Each of a drone's four folding arms is a hollow beam in two halves. This is the upper one, 400,000 a year. x runs from hinge to rotor; z = 0, the joint between the halves, is the motor's axis.

- Hinge post: 5.62 mm across at z = 0, 5.5 at z = 5.6, where the body closes over it.
- Motor: 7 mm, x = 18 to 34.6. It gives off about 2 W at full throttle.
- Rotor shaft at x = 44.5, in a 3 mm bush, 2 long; its 4 x 0.5 flange faces down at z = 3. The gear's radius is 4.8. The propeller turns above z = 6.4.
- Screws from below: 1.7 mm at x = 11, from the lower half's seat at z = -1.6 up to z = 3.4; 1.4 mm at x = 51.3, up to z = 2.9.
- Two 0.6 mm wires pass the hinge.
- A spring ridge, 5.6 mm from the hinge axis when unbent and reaching from above down to z = 0.8, must press the arm onto its stops. It meets the arm 47° either side of the point opposite the rotor.

Loads at the rotor: 10 N down, 15 N sideways.

With the joint on the motor's axis, motor and shaft are laid in and every feature pulls straight out of the tool. ABS, with 1.15 mm walls, gives a light, stiff box once both halves are screwed together.

Two ribs bored to 7.08 mm cradle the motor, which is glued to the lower half. Twelve slots, 1.3 mm wide, cool it; they stand in two rows, so that a spine is left between them to carry bending. The beam widens to 12.8 mm round the gear.

The bush presses into a 2.95 mm hole. The hinge eye tapers with the post, with 0.15 mm of play, and a 0.8 mm channel round it keeps the wires off the post.

A lobe of 6.4 mm radius sits opposite the rotor, with 45° ramps. At 47° the ramp is at 5.9 mm, so the ridge stays bent by 0.3 mm and pushes the arm onto its stop.

Two pegs align the halves near the gears.

The part in CadQuery (millimetres):

```python
"""Upper arm."""

import math
import cadquery as cq

WALL, SMALL_WALL, RIB = 1.0, 1.15, 0.95  # the body's walls; the arm's walls; ribs
DRAFT = 0.6
ARM_DRAFT = 1.0
SEAM_Z = 13.8
PILOT_D = 1.35
PILOT_DEPTH = 5.7
BOSS_D = 3.6
TIP_PILOT_D = 1.1
TIP_PILOT_DEPTH = 3.4
POST_D = 5.5
POST_PLAY = 0.15
LOBE_R, LOBE_ANGLE, LOBE_RAMP, LOBE_H = 6.4, 47.0, 45.0, 2.2
SEAT_R = 5.9
ARM_Z, ARM_L = 8.2, 44.5
ROOT, KNUCKLE, SLEEVE, BEAM, HEAD = (5.5, 5.0, 1.8), (5.5, 5.45, 0.8), (5.5, 5.3, 2.8), (5.1, 5.0, 3.5), (6.4, 5.0, 3.3)
KNUCKLE_END, ROOT_END, SLEEVE_END, BEAM_END = 7.5, 9.0, 16.0, 31.0
SLOTS, SLOT_X, SLOT_PITCH, SLOT_W, SLOT_IN, SLOT_OUT, SLOT_Z = 6, 18.6, 2.65, 1.3, 0.7, 4.3, 2.3
VENT_X, VENT_IN, VENT_OUT, VENT_ANGLE = (39.0, 42.0), 2.7, 5.4, 42.0
MARK_X, MARK_D, MARK_RING, MARK_H = 13.0, 3.4, 0.4, 0.2  # the ring in which A or B is printed, as on the propeller that belongs there
TAB_R, TAB_W, TAB_H = 8.4, 3.4, 4.3
TIP_SCREW_X = ARM_L + 6.8
ARM_SCREW_X, ARM_SEAT_Z = 11.0, 1.6
PEGS = [(36.6, 3.2), (36.6, -3.2)]
PEG_D = 1.3
PEG_L = 1.5
CRADLE_X, GLUE_GAP = (22.6, 33.1), 0.08
WIRE_WAY = 0.8
GUARD_T = 0.9
EYE_Z = 2.4
WIRE_GRIP_X = 6.8
MOTOR_D = 7.0
MOTOR_L = 16.6
MOTOR_X = 34.6
BUSH_L = 2.0
BUSH_D = 3.0
BUSH_FLANGE_D = 4.0
BUSH_FLANGE_H = 0.5
BUSH_Z = HEAD[1] - BUSH_L  # the thrust face, above the motor's axis
PRESS = 0.05
SIDES = (1, -1)


def tan(angle):
    return math.tan(math.radians(angle))


def polar(radius, angle):
    return radius * math.cos(math.radians(angle)), radius * math.sin(math.radians(angle))


def rib(x0, x1, root, tip):
    """A rib across the arm that narrows toward the tip, and has its true thickness there."""
    d = abs(tip - root) * tan(DRAFT)
    points = [(x0 - d, root), (x1 + d, root), (x1, tip), (x0, tip)]
    return cq.Workplane("XZ").polyline(points).close().extrude(HEAD[0], both=True)


def boss(d, root, tip, x=0.0, y=0.0):
    """A round boss or core pin, d across at its tip."""
    height = abs(tip - root)
    way = cq.Vector(0, 0, 1 if tip > root else -1)
    return cq.Workplane(obj=cq.Solid.makeCone(d / 2 + height * tan(DRAFT), d / 2, height, cq.Vector(x, y, root), way))


def arch(x, section, left=-1, right=1):
    """Half an arm's cross section at x; left or right is 0 to end it at the middle."""
    half, height, radius = section
    top = half - height * tan(ARM_DRAFT)
    points = [(left * half, 0), (right * half, 0), (right * top, height), (left * top, height)]
    face = cq.Face.makeFromWires(cq.Wire.makePolygon([cq.Vector(x, y, z) for y, z in points], close=True))
    corners = [v for v in face.Vertices() if v.Z > height / 2 and abs(v.Y) > top / 2]
    return face.fillet2D(radius, corners)


def round_end(x, section, way):
    """The section turned about the upright through x, toward +x or -x."""
    quarter = arch(x, section, right=0) if way > 0 else arch(x, section, left=0)
    return cq.Solid.revolve(quarter, 180, cq.Vector(x, 0, 0), cq.Vector(x, 0, 1))


def blend(x0, a, x1, b):
    """A smooth change from section a to section b."""
    steps = [k / 6 for k in range(7)]
    return cq.Solid.makeLoft([arch(x0 + t * (x1 - x0), [p + (q - p) * t * t * (3 - 2 * t) for p, q in zip(a, b)]).outerWire() for t in steps])


def straight(x0, x1, section):
    return cq.Solid.extrudeLinear(arch(x0, section), cq.Vector(x1 - x0, 0, 0))


def arm_body(inset=0.0):
    """Half an arm, solid, or the room inset from its skin. The skin has a square knuckle and a stepped sleeve at its root."""
    root, beam, head = [(w - inset, h - inset, r - inset) for w, h, r in (ROOT, BEAM, HEAD)]
    if inset:
        start = [round_end(0, root, -1), straight(0, ROOT_END, root), blend(ROOT_END, root, SLEEVE_END, beam)]
    else:
        start = [round_end(0, KNUCKLE, -1), straight(0, KNUCKLE_END, KNUCKLE), straight(KNUCKLE_END, SLEEVE_END, SLEEVE)]
    rest = [straight(SLEEVE_END, BEAM_END, beam), blend(BEAM_END, beam, ARM_L, head), round_end(ARM_L, head, 1)]
    return cq.Workplane(obj=start[0].fuse(*start[1:], *rest).clean())


def arm_slots():
    """Cooling slots over the motor, and vents round the gear head."""
    height = 2 * BEAM[1] - SLOT_Z
    slots = (
        cq.Workplane("XY", origin=(0, 0, SLOT_Z))
        .pushPoints([(SLOT_X + k * SLOT_PITCH, s * (SLOT_IN + SLOT_OUT) / 2) for k in range(SLOTS) for s in SIDES])
        .slot2D(SLOT_OUT - SLOT_IN, SLOT_W, 90)
        .extrude(height)
    )
    side_vents = (
        cq.Workplane("XY", origin=(0, 0, SLOT_Z))
        .pushPoints([(x, s * (VENT_IN + VENT_OUT) / 2) for x in VENT_X for s in SIDES])
        .slot2D(VENT_OUT - VENT_IN, SLOT_W, 90)
        .extrude(height)
    )
    end_vents = (
        cq.Workplane("XY", origin=(ARM_L, 0, SLOT_Z))
        .polarArray((VENT_IN + VENT_OUT) / 2 + 0.3, -VENT_ANGLE, 2 * VENT_ANGLE, 2)
        .slot2D(VENT_OUT - VENT_IN, SLOT_W)
        .extrude(height)
    )
    return slots.union(side_vents).union(end_vents)


def motor_seat(d, x0, x1):
    return cq.Workplane("YZ", origin=(x0, 0, 0)).circle(d / 2).extrude(x1 - x0)


def post_bore(z):
    """The hinge eye's diameter, z above the motor's axis."""
    return POST_D + POST_PLAY + 2 * (SEAM_Z - ARM_Z - z) * tan(DRAFT)


def hinge_eye():
    """The eye's core pin, in the half's own frame."""
    reach = KNUCKLE[1] + 1
    return boss(post_bore(reach), -1, reach)


def wire_way():
    """A channel round the hinge eye, between its guard and the skin."""
    guard = post_bore(0) + 2 * GUARD_T
    return boss(guard + 2 * WIRE_WAY, 0, EYE_Z).cut(boss(guard, EYE_Z, 0))


def arm_half():
    """Skin, slots, tip tab, hinge eye, the wires' channel and grip, motor cradle, peg bosses and bush seat."""
    back, top = MOTOR_X - MOTOR_L - 0.1, BEAM[1]
    tab = (
        cq.Workplane("XY", origin=(ARM_L + TAB_R - TAB_W, 0, 0))
        .placeSketch(cq.Sketch().rect(2 * TAB_W, TAB_W).vertices().fillet(1.2))
        .extrude(TAB_H, taper=DRAFT)
    )
    # Inside
    ribs = [rib(x - RIB / 2, x + RIB / 2, top, 0).cut(motor_seat(MOTOR_D + GLUE_GAP, x - 1, x + 1)) for x in CRADLE_X]
    ribs += [rib(back - SMALL_WALL - 0.05, back - 0.05, top, 0).cut(motor_seat(MOTOR_D - 1.6, back - 2, back + 1))]
    ribs += [rib(MOTOR_X + 0.1, MOTOR_X + 0.1 + RIB, top, 0).cut(motor_seat(3.2, MOTOR_X - 1, MOTOR_X + 2))]
    ribs += [boss(2 * ROOT[0] - WALL, top, EYE_Z), boss(post_bore(0) + 2 * GUARD_T, EYE_Z, 0)]
    ribs += [rib(WIRE_GRIP_X - RIB / 2, WIRE_GRIP_X + RIB / 2, top, 0)]
    ribs += [boss(PEG_D + 2 * RIB, top, 0, x, y) for x, y in PEGS]
    ribs += [boss(BUSH_FLANGE_D + 0.8, top, BUSH_Z + BUSH_FLANGE_H, ARM_L)]
    room = arm_body(SMALL_WALL)
    for r in ribs:
        room = room.cut(r)
    bush_seat = cq.Workplane("XY", origin=(ARM_L, 0, 0)).circle((BUSH_D - PRESS) / 2).extrude(2 * top)
    return arm_body().union(tab).cut(room).cut(hinge_eye()).cut(wire_way()).cut(bush_seat).cut(arm_slots())


def ramp(r, s):
    return polar(r, 180 + s * (LOBE_ANGLE + math.degrees(math.log(SEAT_R / r)) / tan(LOBE_RAMP)))


foot = ROOT[0] - 0.2
lobe = (
    cq.Workplane("XY")
    .moveTo(*ramp(LOBE_R, -1))
    .threePointArc((-LOBE_R, 0), ramp(LOBE_R, 1))
    .threePointArc(ramp(SEAT_R, 1), ramp(foot, 1))
    .threePointArc((-foot, 0), ramp(foot, -1))
    .threePointArc(ramp(SEAT_R, -1), ramp(LOBE_R, -1))
    .close()
    .extrude(LOBE_H)
)
mark = (
    cq.Workplane("XY", origin=(MARK_X, 0, SLEEVE[1]))
    .circle(MARK_D / 2)
    .circle(MARK_D / 2 - MARK_RING)
    .extrude(MARK_H)
)
pegs = cq.Workplane("XY").pushPoints(PEGS).circle(PEG_D / 2).extrude(-PEG_L).faces("<Z").edges().chamfer(0.2)

# The detent's lobe, the root screw's boss, the tip screw's pilot and two pegs
arm = (
    arm_half()
    .union(mark)
    .union(lobe)
    .union(boss(BOSS_D, BEAM[1] - WALL / 2, -ARM_SEAT_Z, ARM_SCREW_X))
    .cut(boss(PILOT_D, -ARM_SEAT_Z, PILOT_DEPTH - ARM_SEAT_Z, ARM_SCREW_X))
    .cut(boss(TIP_PILOT_D, 0, TIP_PILOT_DEPTH, TIP_SCREW_X))
    .union(pegs)
)

result = arm
```
